A gripper finger, 20,000 a year, carries the user's jaw on two M5 screws along its travel, 6 and 18 mm from its tip. All heights run from the tip. A rubber cover's lip, 2 mm thick, must seal round it from 25 mm. Above that it slides 7 mm in a channel 13 mm wide, roofed at 38.9 mm, on two rows of 3 mm balls centred at 35.2 mm and ±6.15 mm. A lever with a 5.47 mm ball end drives it, 2.15 mm inward of the finger's centre, at 36.0 to 36.4 mm. A fixed 3 mm pin hangs down to 37.6 mm, 6.1 mm outward of centre when fully open, and can serve as a catch. When closed, the twin finger leaves 14.65 mm of room inward. The side load reaches 160 N, 5 mm from the tip.

The finger needs hard ball tracks, a stiff post and a T shape. I investment cast it in 420 stainless, tap it, harden it, then grind the sides, tracks and socket.

- The post is 10 × 12 mm. A neck 1.2 mm deep and 2.2 mm high holds the cover's lip, and it is the weakest section: 160 N × 22.2 mm / 89.5 mm³ = 40 MPa.
- The foot runs from 12 mm inward to 10 mm outward. Its 22 mm hold six balls a row with 4 mm to spare, and they roll only 3.5 mm. The inward end leaves 2.65 mm for a plate and screw heads that keep the balls in.
- The tracks are pointed arches of 1.6 mm radius, so the balls hold the finger without rocking.
- A 5.5 mm socket takes the lever's ball.
- A groove 3.6 mm wide and 1.3 mm deep clears the pin, and its end stops the finger 0.3 mm past open.

The model, in CadQuery:

```python
"""Finger. Origin: the middle of its tip; +x is outward."""

from math import cos, radians, sin, sqrt, tan
import cadquery as cq

LENGTH = 102.7
GAP_CLOSED, GAP_DRAWN, FINGER_STROKE = 19.3, 20.5, 7
PIVOT_X = 16
CORE = {2: 1.6, 4: 3.3, 5: 4.2, 6: 5.1}  # tap drills of the coarse metric threads
DRILL_POINT = 140
EDGE = 0.3  # edge break and lead-in
BODY_L = 60.5  # ends under the cover
FLANGE_W = 63
POCKET_L = 48
REAM_STOCK, REAM_RUN_OUT = 0.2, 1  # the socket is drilled this much smaller and deeper, then ground to size
GUIDE_L = 63
GUIDE_WEB = 3.3
BALL_D = 3
TRACK_Y, TRACK_DROP = 6.15, 7  # a row of balls from the middle and from the guide's back
TRACK_R, CONTACT_ANGLE, PRELOAD = 1.6, 45, 0.002  # gothic arches: each ball bears at four points, and is this much too large for them
TRACK_SINK = 3.8  # lead-in for the balls at the tracks' ends
POST_W, POST_T, POST_L, POST_R = 10, 12, 25, 0.8
JAW_M, JAW_SINK, JAW_HOLES = 5, 5.6, (6, 18)
NECK_H, NECK_IN, NECK_R = 2.2, 1.2, 1  # groove for the cover's lip
FOOT_IN, FOOT_OUT, FOOT_Z, FOOT_AIR = -12, 10, 31.7, 0.5
CATCH_W, CATCH_H = 3.6, 1.3  # groove for the dowel's tip; it ends 0.3 past the open position
SOCKET_D, SOCKET_H = 5.5, 4.4  # takes the lever's tip
STOPPER_M = 2
STOPPER_SCREW_Y = 2.3
STOPPER_THREAD, STOPPER_DRILL, STOPPER_SINK = 3.3, 4.5, 2.3
SIDES = (1, -1)
BODY_FRONT_Z = LENGTH - BODY_L
TRACK_Z = BODY_FRONT_Z - TRACK_DROP
ARCH_OFFSET = TRACK_R - (BALL_D - PRELOAD) / 2  # from a ball's centre to that of a flank
ARCH_BACK, ARCH_ASIDE = ARCH_OFFSET * cos(radians(CONTACT_ANGLE)), ARCH_OFFSET * sin(radians(CONTACT_ANGLE))
DOWEL_X = (POCKET_L + FLANGE_W) / 4  # midway between the lever pocket and the flange's end
FOOT_TOP_Z = BODY_FRONT_Z - GUIDE_WEB - FOOT_AIR
FINGER_X = (GAP_DRAWN + POST_W) / 2
FINGER_MID_X = (GAP_CLOSED + POST_W + FINGER_STROKE) / 2
FINGER_RANGE = [(GAP_CLOSED - GAP_DRAWN) / 2, (GAP_CLOSED - GAP_DRAWN) / 2 + FINGER_STROKE]
SOCKET_X = PIVOT_X - FINGER_MID_X
CATCH_X = DOWEL_X - FINGER_X - FINGER_RANGE[1]


def point_length(d):
    """Length of a drill's point."""
    return d / 2 / tan(radians(DRILL_POINT / 2))


def pilot(d):
    """The stock drill that goes ahead of the grinding."""
    return round(d - REAM_STOCK, 1)


def hole(d, depth, sink, drill=0, drill_depth=0):
    """A countersunk hole down from z = 0; a smaller drill may go on past it."""
    points = [(0, 0), (sink / 2, 0), (d / 2, -(sink - d) / 2), (d / 2, -depth)]
    if drill:
        points += [(drill / 2, -depth), (drill / 2, -drill_depth), (0, -drill_depth - point_length(drill))]
    else:
        points += [(0, -depth)]
    return cq.Workplane("XZ").polyline(points).close().revolve(360, (0, 0), (0, 1)).val()


def on_face(origin, normal):
    """The place of a hole that enters a face with this outward normal."""
    return cq.Plane(origin=origin, normal=normal).location


def track(side):
    """A ball track on this side of the foot: two arcs that meet in a point toward the middle."""
    back = side * ARCH_BACK
    tip = side * (ARCH_BACK - sqrt(TRACK_R**2 - ARCH_ASIDE**2))
    mid_y = side * (ARCH_BACK - TRACK_R * cos(radians(45)))
    mid_z = TRACK_R * sin(radians(45)) - ARCH_ASIDE
    mouth = TRACK_R - ARCH_ASIDE
    return (
        cq.Workplane("YZ", origin=(0, side * TRACK_Y, TRACK_Z))
        .moveTo(tip, 0)
        .threePointArc((mid_y, mid_z), (back, mouth))
        .lineTo(back, -mouth)
        .threePointArc((mid_y, -mid_z), (tip, 0))
        .close()
        .extrude(GUIDE_L / 2, both=True)
    )


def finger_form():
    """Post, neck and foot with its tracks."""
    form = (
        cq.Workplane("XZ")
        .polyline([
            (-POST_W / 2, 0), (POST_W / 2, 0), (POST_W / 2, FOOT_Z), (FOOT_OUT, FOOT_Z),
            (FOOT_OUT, FOOT_TOP_Z), (FOOT_IN, FOOT_TOP_Z), (FOOT_IN, FOOT_Z), (-POST_W / 2, FOOT_Z),
        ])
        .close()
        .extrude(POST_T / 2, both=True)
        .edges("|Y")
        .edges(cq.selectors.BoxSelector((-POST_T / 2, -1, -1), (POST_T / 2, 1, FOOT_TOP_Z + 1)))
        .fillet(POST_R)
        .faces("|Y").edges().chamfer(EDGE)
    )
    core = (
        cq.Workplane("XY", origin=(0, 0, POST_L))
        .rect(POST_W - 2 * NECK_IN, POST_T - 2 * NECK_IN)
        .extrude(NECK_H)
        .edges("|Z").fillet(NECK_R)
    )
    neck = cq.Workplane("XY", origin=(0, 0, POST_L)).rect(2 * POST_W, 2 * POST_T).extrude(NECK_H).cut(core)
    form = form.cut(neck)
    for j in SIDES:
        form = form.cut(track(j))
    return form


finger = finger_form()
socket = hole(SOCKET_D, SOCKET_H, SOCKET_D + 2 * EDGE, pilot(SOCKET_D), SOCKET_H + REAM_RUN_OUT)
finger = finger.cut(socket.moved(cq.Location((SOCKET_X, 0, FOOT_TOP_Z))))

# catch groove
finger = finger.cut(
    cq.Workplane("XY", origin=(FOOT_OUT, 0, FOOT_TOP_Z))
    .slot2D(2 * (FOOT_OUT - CATCH_X) + CATCH_W, CATCH_W)
    .extrude(-CATCH_H)
)

# lead-ins at the end where the balls go in
for j in SIDES:
    finger = finger.cut(
        cq.Solid.makeCone(
            0, TRACK_SINK / 2, TRACK_SINK / 2,
            pnt=cq.Vector(FOOT_OUT - TRACK_SINK / 2, j * TRACK_Y, TRACK_Z),
            dir=cq.Vector(1, 0, 0),
        )
    )

jaw_hole = hole(JAW_M, POST_W, JAW_SINK)
stopper_hole = hole(STOPPER_M, STOPPER_THREAD, STOPPER_SINK, CORE[STOPPER_M], STOPPER_DRILL)
for side, end in zip(SIDES, (FOOT_OUT, FOOT_IN)):
    for z in JAW_HOLES:
        finger = finger.cut(jaw_hole.moved(on_face((side * POST_W / 2, 0, z), (side, 0, 0))))
    for j in SIDES:
        finger = finger.cut(stopper_hole.moved(on_face((end, j * STOPPER_SCREW_Y, TRACK_Z), (side, 0, 0))))

result = finger
```
